In a rotary pipe blaster, a lip seal guards the spindle's rear bearing from a chamber where air and broken grit burst out whenever the main seal leaks. This part holds a felt ring, 36 mm outside, 29.6 bore and 5 thick, against the chamber side of that seal and keeps the coarse grit of 0.5 to 1.2 mm off the felt. It sits in the seal's own 38 mm bore, directly behind the seal's rear face. Vent holes start 6.2 mm behind that face and must stay open. The spindle through it measures 29.97 mm and turns at up to 70 rpm without touching it. The part must stay put without screws, as there is no room for any. We need 120 a year.

A shallow cup with its floor toward the chamber does both jobs. The floor's 30.6 mm hole leaves 0.3 mm round the spindle, finer than the smallest fresh grain, and the felt behind it stops the dust that gets through.

The felt's room is 36 mm across and 4.8 deep, so the seal's face squeezes the 5 mm ring by 0.2 and keeps it from turning. With a 1.2 mm floor the cup is 6.0 long and ends just short of the vents.

Outside it measures 38.04, a light press in the 38 bore, with a 0.3 chamfer on the end that enters first. A leak pushes the cup toward the seal, never out. That leaves a wall of 1 mm, enough for a part that carries only its own press fit. I turn it from S235 bar, since 120 a year don't pay for a drawing tool, and zinc plate it against damp.

CAD program (FreeCAD, mm):

```python
"""Wiper cup. z = 0 is the floor's face toward the chamber; the open end, at z = 6, meets the seal's rear face."""

import FreeCAD as App
import Part
from FreeCAD import Vector

LID_BORE = 30.6
WIPER_D = 36
WIPER_ROOM = 4.8
SEAL = (30, 38, 5)  # shaft seals with a dust lip, on hardened lands
CUP_FLOOR, CUP_PRESS = 1.2, 0.04  # the felt's cup is pressed in behind the seal


def half_section(corners):
    """The face that a round piece is revolved from, through corners (diameter, z)."""
    points = [Vector(d / 2, 0, z) for d, z in corners]
    return Part.Face(Part.makePolygon(points + points[:1]))


CUP_LENGTH = CUP_FLOOR + WIPER_ROOM
CUP_D = SEAL[1] + CUP_PRESS
CUP_CHAMFER = 0.3
CUP = [
    (WIPER_D, CUP_LENGTH),
    (CUP_D - 2 * CUP_CHAMFER, CUP_LENGTH),
    (CUP_D, CUP_LENGTH - CUP_CHAMFER),
    (CUP_D, 0),
    (LID_BORE, 0),
    (LID_BORE, CUP_FLOOR),
    (WIPER_D, CUP_FLOOR),
]

result = half_section(CUP).revolve(Vector(0, 0, 0), Vector(0, 0, 1), 360)
Part.show(result)
```
